This plate, 78 mm above the floor, joins drives, battery and body of a 17.5 kg indoor robot; 1,500 a year. From the robot's centre, angles from the rear, wheels 100 across and 37 wide stand at radius 143 (0, 120, 240°), axles 50 high, between uprights at radii 93–105 and 165–173 with 12 mm tenons 2.5 high and M4 screws 20.5 either side; posts with feet 32 wide, pushing 96 N each, take M4 at x ±88, y ±52 and ±68; a skirt screws on at radius 170 (40, 78, 166, 194, 282, 320°), its ribs at radius 179.3. M3 screws hold a battery at (±53, ±11) and (±20, ±80.5), rangers in pairs 26 apart at radius 168 (95, 152, 180, 208, 265°), edge sensors 29 either side of each wheel at radius 170, a 12 x 16 socket at radius 166 (50°), and ten lead clips; leads pass through it.

Almost everything here is a hole in one plane, so the plate stays flat: 3 mm galvanised steel, laser cut, then drilled and tapped. At 3 mm it holds about four turns of an M4 thread, so the drives need no loose nuts above.

The worst post foot stands about 41 mm from the nearest upright screw. If only the foot's 32 mm width bends, 96 N x 41 mm over 48 mm³ is 82 MPa.

At this height each wheel is 83 mm long, so its slot is 42 x 88. The inner tenon slots have 0.15 mm play a side and locate the drives. The outer ones run into the wheel slots, since a separate slot would leave a web of only 0.85 mm. The rim has radius 179, which leaves the skirt's ribs 0.3 mm. Four 25 mm holes take grommets for the leads.

CAD program (CadQuery, mm):

```python
"""Deck."""

import math
import cadquery as cq

CLEAR = {2.9: 3.4, 3: 3.4, 3.5: 4, 4: 4.5, 6: 6.6}
PLATE = 3
SKIRT_BOSS_R, SKIRT_BOSS_AT = 170, (40, 78, 166, 194, 282, 320)
WHEEL_AT = (0, 120, 240)
WHEEL_U = 143
HUB_W = 44
DECK_Z = 78
DECK_R = 179
MOTOR_PLATE_T = 12
BEARING_PLATE_T = 8
UPRIGHT_SCREW_Y = 20.5
TENON_W = 12
MOTOR_U, BEARING_U = 93, WHEEL_U + HUB_W / 2
RANGER_R = 168
RANGER_AT = (95, 152, 180, 208, 265)
SENSOR_PITCH = 26
WEDGE_U = 170
WEDGE_SCREW_Y = 29
DECK_GROMMET_D, CABLE_HOLES = 25, [(-82, 0), (-132, 0), (64, -111), (64, 111)]
LEAD_CLIP_D = 3
EDGE_CLIPS, EDGE_SIDES = [(164, 55, 122), (118, 88, 143)], (-1, 1, -1)  # u, y and heading beside a wheel, and the side of each wheel that they are on
SIDE_CLIPS = [(0, 106, -140), (-66, 44, -100)]  # x, y and heading round the battery's right end; the left is mirrored
TRAY_SOCKET_R = 166
TRAY_SOCKET_AT = 50
SOCKET_BODY = (12, 16)
POST_X = 102
POST_Y = 60
POST_NUTS = [(-14, -8), (-14, 8)]  # in each end tab
BATTERY = (76, 148, 42)
BATTERY_PLAY = 0.5
BATTERY_STOP_D = 12
BATTERY_STOPS = [(x, s * (BATTERY[1] / 2 + BATTERY_PLAY + BATTERY_STOP_D / 2)) for x in (-20, 20) for s in (-1, 1)]
STRAP_SCREWS = [(x, y) for x in (-53, 53) for y in (-11, 11)]
HARNESS_D = 6
CLIP_REACH = 8


def polar(r, angle):
    return r * math.cos(math.radians(angle)), r * math.sin(math.radians(angle))


def ring(r, angles):
    return [polar(r, a) for a in angles]


def turn(point, angle):
    """A point turned about the deck's centre."""
    x, y = point
    c, s = polar(1, angle)
    return x * c - y * s, x * s + y * c


def per_wheel(points):
    """Points given for the rear wheel's drive, repeated for all three."""
    return [turn(p, a) for a in WHEEL_AT for p in points]


def per_sensor(r, angles):
    return [turn((r, s * SENSOR_PITCH / 2), a) for a in angles for s in (-1, 1)]


def deck_clip(d, x, y, heading, side):
    """The screw of a clip whose cable passes x, y on this heading, with its screw on the left (1) or the right (-1)."""
    dx, dy = polar(CLIP_REACH + d / 2, heading + 90 * side)
    return x + dx, y + dy


LEAD_CLIPS = [turn(deck_clip(LEAD_CLIP_D, u, s * y, s * heading, s), a) for a, s in zip(WHEEL_AT, EDGE_SIDES) for u, y, heading in EDGE_CLIPS]
BUNDLE_CLIPS = [deck_clip(HARNESS_D, x, s * y, s * heading, s) for s in (-1, 1) for x, y, heading in SIDE_CLIPS]
DECK_TAPS = [*STRAP_SCREWS, *BATTERY_STOPS, *per_sensor(RANGER_R, RANGER_AT), *per_sensor(TRAY_SOCKET_R, [TRAY_SOCKET_AT]), *LEAD_CLIPS, *BUNDLE_CLIPS]
UPRIGHT_SCREWS = [(u, s * UPRIGHT_SCREW_Y) for u in (MOTOR_U + MOTOR_PLATE_T / 2, BEARING_U + BEARING_PLATE_T / 2) for s in (-1, 1)]
WEDGE_SCREWS = [(WEDGE_U, s * WEDGE_SCREW_Y) for s in (-1, 1)]
POST_SCREWS = [(i * (POST_X + x), j * POST_Y + y) for i in (-1, 1) for j in (-1, 1) for x, y in POST_NUTS]


def drive_plate(r, wheel_slot, screw_hole):
    """A disc with slots for the wheels and for the uprights' tenons, and the holes of the uprights' screws."""
    plate = cq.Workplane("XY", origin=(0, 0, DECK_Z)).circle(r).extrude(PLATE)
    slot = (
        cq.Workplane("XY", origin=(WHEEL_U, 0, DECK_Z))
        .rect(HUB_W - 2, wheel_slot)
        .extrude(PLATE)
        .edges("|Z")
        .fillet(4)
    )
    for a in WHEEL_AT:
        plate = plate.cut(slot.rotate((0, 0, 0), (0, 0, 1), a))
    return (
        plate
        .polarArray(MOTOR_U + MOTOR_PLATE_T / 2, 0, 360, len(WHEEL_AT))
        .rect(MOTOR_PLATE_T + 0.3, TENON_W + 0.3)
        .cutBlind(PLATE)
        .polarArray(BEARING_U + BEARING_PLATE_T / 2 - 0.85, 0, 360, len(WHEEL_AT))
        .rect(BEARING_PLATE_T + 2.6, TENON_W + 0.3)
        .cutBlind(PLATE)
        .pushPoints(per_wheel(UPRIGHT_SCREWS))
        .circle(screw_hole / 2)
        .cutBlind(PLATE)
    )


deck = (
    drive_plate(DECK_R, 88, 4)
    .pushPoints(CABLE_HOLES)
    .circle(DECK_GROMMET_D / 2)
    .cutBlind(PLATE)
    .pushPoints(POST_SCREWS + ring(SKIRT_BOSS_R, SKIRT_BOSS_AT))
    .circle(CLEAR[4] / 2)
    .cutBlind(PLATE)
    .pushPoints(per_wheel(WEDGE_SCREWS))
    .circle(CLEAR[3] / 2)
    .cutBlind(PLATE)
    .polarArray(TRAY_SOCKET_R, TRAY_SOCKET_AT, 360, 1)
    .rect(SOCKET_BODY[0] + 2.4, SOCKET_BODY[1] + 0.6)
    .cutBlind(PLATE)
    .pushPoints(DECK_TAPS)
    .circle(3 / 2)
    .cutBlind(PLATE)
)

result = deck
```
